The reducer that tilts a robot's wrist is driven through one last spur gear, which is yours. It must come off by hand, because it overlaps the heads of the screws that hold the reducer's output.

Zero is the shoulder on the reducer's input shaft, positive outward.

- Shaft: straight-sided splines, 6 × 26 × 30, from 0 to 33.
- Beyond it, a 25 × 52 × 15 ball bearing starts at 34. The gear may touch only its inner ring, which is 33.6 across.
- Screw heads stand up to 4, between radius 62 and 78.
- The mating gear has 64 teeth of module 3, 20° pressure angle, from 8 to 28, with its axis 160.5 away.

Peak torque is 152 N m, reversing, at up to 385 rpm in grease. Plan for 150 a year.

A 64-tooth mate at 160.5 calls for 43 teeth: 3 × (43 + 64) / 2 = 160.5. That is 135 over the tips, which does overlap the screw heads, so the gear slides on splines and nothing fixes it to the shaft. It is held endwise between the shaft's shoulder and the bearing's inner ring.

The teeth run from 8 to 28, level with the mate and 4 above the screw heads. The tooth force is 152 / 0.0645 = 2,360 N, or 39 N/mm² on 20 × 3 before the form factor.

The hub is 34 long, from the shoulder to the bearing, so the splines bear over their whole length. It is 47 across below the teeth and 43 above. Its last millimetre narrows to 33, so that it meets only the inner ring.

The gear is 16MnCr5, hobbed, with broached splines, then case-hardened. Hardening distorts splines, so they only drive. The 26 mm bore between them centres the gear, and is ground afterwards.

CAD program (CadQuery, mm):

```python
"""Output gear. Its z counts outward from the wrist's middle: the shoulder on the input shaft, which is the brief's zero, lies at 140."""

import math
import cadquery as cq

SLIP = 0.02  # half of it is added to the bore's radius, and all of it to the width of each spline way
BACKLASH = 0.12  # off each gear's tooth thickness

MODULE, TEETH = 3, 43
PITCH_R = MODULE * TEETH / 2
TIP_R = PITCH_R + MODULE


def polar(r, angle):
    return r * math.cos(math.radians(angle)), r * math.sin(math.radians(angle))


SPLINES, SPLINE_BORE, SPLINE_D, SPLINE_W = 6, 26, 30, 6  # ISO 14, on the axis 5 reducer's input: 60 N/mm2 at peak torque
COVER_ROOF = 172
TRAIN_Y = 148
TRAIN_FACE = 20
OUTPUT_HUB_Y = 140
COVER_BEARING_Y = COVER_ROOF + 2
SHOULDER_R = 15.5
CHAMFER = 0.5


def gear_outline(plane):
    """Involute teeth, 20 degrees; the first stands on +x."""
    pressure, root_r = math.radians(20), PITCH_R - 1.25 * MODULE
    base_r = PITCH_R * math.cos(pressure)

    def half_angle(r):
        roll = math.acos(min(base_r / r, 1))
        return math.degrees((math.pi * MODULE / 2 - BACKLASH) / (2 * PITCH_R) + math.tan(pressure) - pressure - math.tan(roll) + roll)

    start_r, step = max(base_r, root_r + 0.3 * MODULE), 360 / TEETH
    radii = [start_r + (TIP_R - start_r) * t for t in (0, 0.2, 0.45, 0.7, 1)]
    foot = half_angle(start_r) + math.degrees(0.2 * MODULE / root_r)
    outline = plane.moveTo(*polar(root_r, -foot))
    for k in range(TEETH):
        rising = [polar(r, k * step - half_angle(r)) for r in radii]
        falling = [polar(r, k * step + half_angle(r)) for r in reversed(radii)]
        outline = (
            outline.lineTo(*rising[0])
            .spline(rising[1:], includeCurrent=True)
            .threePointArc(polar(TIP_R, k * step), falling[0])
            .spline(falling[1:], includeCurrent=True)
            .lineTo(*polar(root_r, k * step + foot))
            .threePointArc(polar(root_r, (k + 0.5) * step), polar(root_r, (k + 1) * step - foot))
        )
    return outline.close()


bore_r = SPLINE_BORE / 2 + SLIP / 2
hub_r = SHOULDER_R + 8
train_end = TRAIN_Y + TRAIN_FACE
height = COVER_BEARING_Y - OUTPUT_HUB_Y

# The turned form; its rim runs 1 mm past the tips, along the slopes of their chamfers
blank = (
    cq.Workplane("XZ")
    .polyline([
        (bore_r + CHAMFER, OUTPUT_HUB_Y),
        (hub_r - CHAMFER, OUTPUT_HUB_Y),
        (hub_r, OUTPUT_HUB_Y + CHAMFER),
        (hub_r, TRAIN_Y),
        (TIP_R - CHAMFER, TRAIN_Y),
        (TIP_R + 1, TRAIN_Y + CHAMFER + 1),
        (TIP_R + 1, train_end - CHAMFER - 1),
        (TIP_R - CHAMFER, train_end),
        (SHOULDER_R + 6, train_end),
        (SHOULDER_R + 6, COVER_BEARING_Y - 1),
        (SHOULDER_R + 1, COVER_BEARING_Y - 1),
        (SHOULDER_R + 1, COVER_BEARING_Y),
        (bore_r + CHAMFER, COVER_BEARING_Y),
        (bore_r, COVER_BEARING_Y - CHAMFER),
        (bore_r, OUTPUT_HUB_Y + CHAMFER),
    ])
    .close()
    .revolve(360, (0, 0, 0), (0, 1, 0))
)

teeth = gear_outline(cq.Workplane("XY", origin=(0, 0, OUTPUT_HUB_Y - 1))).extrude(height + 2)
gear = blank.intersect(teeth)

# The ways of the spline shaft's straight-sided teeth, two opposite ones at a time
hub_face = cq.Workplane("XY", origin=(0, 0, OUTPUT_HUB_Y))
ways = (
    hub_face.rect(2 * SPLINE_D, SPLINE_W + SLIP)
    .extrude(height)
    .intersect(hub_face.circle(SPLINE_D / 2 + 4 * SLIP).extrude(height))
)
for k in range(SPLINES // 2):
    gear = gear.cut(ways.rotate((0, 0, 0), (0, 0, 1), k * 360 / SPLINES))

result = gear
```
